In a portable spot welder this part passes the welding current from the transformer's copper bar to the lower arm, and presses the arm into its seat. Datum: centre of the arm's rear end.

- Arm: 16 mm round, running forward and rising 2°. It must slide and turn when slackened.
- Copper bar: 45 wide, 4 thick, level. It comes from behind and ends 4 mm behind the datum, with its top face 5.2 mm above it. The joint is permanent.
- A flat insulating plate presses down on the part, 16 mm above the datum.
- Four upright M6 screws pull that plate down, at 6 and 30 mm ahead, ±14.5 mm across. They are at frame potential and must not touch this part.
- Below lie the arm's insulating seat, its rim 2 mm under the arm's centre line, and the frame's floor, about 2 mm under the datum and falling 1° toward the front.
- Room: 43 mm ahead, 19 mm behind, 60 mm wide.
- Load: about 5 kN from each screw, and 900 N down on the arm 185 mm ahead.
- Current: 5,500 A for a second.
- Quantity: 4,000 a year.

The part must conduct, braze well and stand being squeezed without flowing, so it is brass, CW617N. It is hot-forged from a flat back with 3° of draft and then milled on the working face. The block is 57 × 45 × 13.5 mm.

The groove for the arm follows its 2° rise and is 5.5 to 6.9 mm deep. That is less than the arm's 8 mm radius, so the clamp always bears on the arm and never on what lies below. The groove ends in a ball shape behind the arm.

At the rear a step about 12 mm long sits on the copper bar. Less the draft, the bar's rounded edges and the end of the groove, that gives about 480 mm² to braze, or 11 to 12 A/mm².

The four screw holes are 9.5 mm, which leaves 1.75 mm of air round each M6 screw. About 1.9 mm of brass remains between hole and groove at the face.

The model, in OpenSCAD:

```openscad
// Bottom clamp. Brazed on the end of the copper bar; the four M6 screws pass clear of it.
// The centre of the arm's rear end lies at x = -31, y = 0, z = 18; ahead is -x, and up is +z.

$fn = 96;

DRAFT = 1.5;
STOCK = 1;
WIDTH = 90;
HEIGHT = 106;
MID = HEIGHT / 2;
CORE_L = 112;
LIMB = 35;
COIL_PLAY = 0.15;
COIL_T = 9;
BARRIER_T = 1.5;
BAR_W = 45;
BAR_T = 4;
TAIL_X = -27;
WRAP_T = 1;
STACK_L = CORE_L - WRAP_T;
FORMER = [STACK_L + 2, LIMB + 2 * COIL_PLAY, BARRIER_T];  // inside length, height and corner radius
BAR_RISE = FORMER[1] / 2 + COIL_T + 2 * BARRIER_T + COIL_PLAY + BAR_T / 2;
BAR_LOW = MID - BAR_RISE;
TOE_X = -74;
ROD_D = 16;
LOWER_Z = 18;
LOWER_RISE = 2;
LOWER_END_X = -31;
LOWER_CLAMP_X = [-72, -15];
LOWER_CLAMP_Z = [20.5, 34];
LOWER_CLAMP_HOLE = 9.5;
FLOOR_SCREW_X = [-61, -37];
FLOOR_SCREW_Y = 14.5;
FLOOR_SCREWS = [for (x = FLOOR_SCREW_X, y = [-FLOOR_SCREW_Y, FLOOR_SCREW_Y]) [x, y]];
eps = 0.1;

module block(xs, half, zs) {
    translate([xs[0], -half, zs[0]])
        cube([xs[1] - xs[0], 2 * half, zs[1] - zs[0]]);
}

// A brass block, drafted from its flat back, with stock on the face that is grooved.
module forging(xs, half, back, face) {
    corner_r = 2.5;
    depth = back - face + 1.5 * STOCK;
    hull()
        for (x = [xs[0] + corner_r, xs[1] - corner_r], y = [-half + corner_r, half - corner_r])
            translate([x, y, back - depth])
                cylinder(h = depth, r1 = corner_r - depth * tan(2 * DRAFT), r2 = corner_r);
}

module bottom_clamp_forging() {
    forging(LOWER_CLAMP_X, BAR_W / 2, LOWER_CLAMP_Z[1], LOWER_CLAMP_Z[0]);
}

// A rod along +z with a ball end centred on the origin.
module ball_ended_rod(d, length) {
    rotate_extrude()
        intersection() {
            union() {
                circle(d = d);
                translate([-d / 2, 0]) square([d, length]);
            }
            translate([0, -d]) square([d, length + 2 * d]);
        }
}

module clamp() {
    difference() {
        bottom_clamp_forging();
        block([TOE_X, 0], WIDTH, [0, LOWER_CLAMP_Z[0]]);
        block([TAIL_X, 0], WIDTH, [0, BAR_LOW + BAR_T / 2]);
        // seat for the 16 mm arm
        translate([LOWER_END_X, 0, LOWER_Z])
            rotate([0, LOWER_RISE - 90, 0])
                ball_ended_rod(ROD_D, 50);
        for (p = FLOOR_SCREWS)
            translate(p)
                cylinder(h = LOWER_CLAMP_Z[1] + eps, d = LOWER_CLAMP_HOLE);
    }
}

clamp();
```
